On 500 robots a year, the back of the forearm housing is open for fitting a motor, and has to be closed against spatter round a 54 mm tube that turns in the opening and ends 8 mm behind the housing's face. Seen from the front, with y to the right and z up from the elbow axis, the tube is centred at (0, 170) and is sealed by a slit grommet made for a 62 mm hole in 3 mm sheet; M4 threads lie at (−81, 208), (−81, 165), (−81, 124), (83, 208), (83, 160) and (106, 60), and a 1 mm gasket is already cut to the seat. The seat begins at about z 52 and runs from y −87 to 113 below z 127, to y 90 above z 154, and up to a roof that falls from z 244 at y ±30 to about 230 and 217 at the sides; a block fills the space left of y 0 up to z 88.

The grommet asks for 3 mm sheet with a 62 mm hole, and that settles the thickness. I take 5052 aluminium, laser-cut flat and powder-coated. The hole clears the tube by 4 mm all round, so the cover slips over the tube's end and the slit grommet is opened round the tube afterwards.

The outline follows the seat and stays about 1 mm inside the sloping roof. Above the block it starts at z 89, and beside it at y 1.5, so that it never rests on the block instead of the gasket. On the right it widens to y 113 at the bottom.

Six 4.5 mm holes match the threads. The lower edge has no screw between (−81, 124) and (106, 60). These two are 198 mm apart in a straight line, but the edge steps round the block and runs about 260 mm from one to the other. There the gasket depends on the sheet's stiffness, which a splash test has to confirm.

CAD program (build123d, mm):

```python
"""Arm rear cover."""

from math import acos, radians, sin, tan
from typing import NamedTuple
from build123d import *

CUT = Mode.SUBTRACT
PITCH = {3: 0.5, 4: 0.7, 5: 0.8, 6: 1, 8: 1.25, 10: 1.5, 12: 1.75, 16: 2, 24: 1.5, 36: 2}
LEAD = 0.5  # lead-in chamfer


class Holes(NamedTuple):
    """Like holes in one face.
    kind: clear (through), blind, tap (blind), tap through, ream (through), dowel (reamed, blind), sink (flat floor),
    bored (flat floor, sized) or fit (bored, with a lead-in)."""
    face: Location
    d: float
    depth: float
    kind: str = "clear"
    points: tuple = ((0, 0),)

    def places(self, lift=0.0):
        return [self.face * Pos(x, y, lift) for x, y in self.points]

    def floors(self):
        return self.places(-self.depth)

    def under(self, d, depth, kind="clear"):
        """Smaller holes that go on from the floors of these."""
        return Holes(self.face * Pos(0, 0, -self.depth), d, depth, kind, self.points)

    def threads(self):
        return [{"male": False, "d": self.d, "pitch": PITCH[self.d], "from": a.position, "to": b.position}
                for a, b in zip(self.places(), self.floors())]


ELBOW_OFFSET = 170
ARM_NEAR = -87
ARM_FAR = 90
BULGE_FAR, BULGE_Z = 113, (127, 154)  # the housing's right wall swells round the motor
SHELF_TOP = 88
COVER = 3
BULGE = [(BULGE_FAR, BULGE_Z[0], 20), (ARM_FAR, BULGE_Z[1], 10)]  # y, z
REAR_COVER = [(ARM_NEAR, SHELF_TOP + 1, 2), (1.5, SHELF_TOP + 1, 1), (1.5, 52.5, 2), (BULGE_FAR, 52.5, 3), *BULGE, (ARM_FAR, 216, 4),
              (30, 243, 40), (-30, 243, 40), (ARM_NEAR, 229, 2)]
REAR_SCREWS = [(-81, 208), (-81, 165), (-81, 124), (83, 208), (83, 160), (106, 60)]
TUBE_SEAL_D = 62


def outline(corners):
    """A polygon; a third number rounds that corner."""
    bends = []
    for before, (x, y, *radius), after in zip([corners[-1], *corners], corners, [*corners[1:], corners[0]]):
        corner = Vector(x, y)
        if radius:
            back, on = ((Vector(c[:2]) - corner).normalized() for c in (before, after))
            r, half = radius[0], acos(back.dot(on)) / 2
            bends.append([corner + back * (r / tan(half)), corner + (back + on).normalized() * (r / sin(half) - r),
                          corner + on * (r / tan(half))])
        else:
            bends.append([corner])
    with BuildSketch() as sketch:
        with BuildLine():
            for bend, following in zip(bends, [*bends[1:], bends[0]]):
                if len(bend) > 1:
                    ThreePointArc(*bend)
                Line(bend[-1], following[0])
        make_face()
    return sketch.sketch


def turn(profile, place=Location(), mode=Mode.ADD):
    """Revolves a profile (r, z) about the z axis of a place."""
    revolve(place * (Plane.XZ * outline(profile)), Axis(place.position, place.z_axis.direction), mode=mode)


def drill(*rows):
    """Cuts rows of holes; a blind thread has its tap drill three pitches deeper."""
    for row in rows:
        r, z = row.d / 2, -row.depth
        profile = [(0, 0), (r + LEAD, 0), (r, -LEAD)] if row.kind == "fit" else [(0, 0), (r, 0)]
        if row.kind == "tap":
            core, floor = r - PITCH[row.d] / 2, z - 3 * PITCH[row.d]
            profile += [(r, z), (core, z), (core, floor), (0, floor - core * tan(radians(31)))]
        elif row.kind == "dowel":
            profile += [(r, z), (r - 0.1, z), (r - 0.1, z - 0.6), (0, z - 0.6 - (r - 0.1) * tan(radians(20)))]
        else:
            profile += [(r, z), (0, z - r * tan(radians(31)) * (row.kind == "blind"))]
        with BuildPart() as tool:
            turn(profile)
        add([place * tool.part for place in row.places()], mode=CUT)


with BuildPart() as cover:
    extrude(outline(REAR_COVER), COVER)
    drill(Holes(Pos(0, 0, COVER), 4.5, COVER, "clear", REAR_SCREWS), Holes(Pos(0, ELBOW_OFFSET, COVER), TUBE_SEAL_D, COVER))

result = cover.part
```
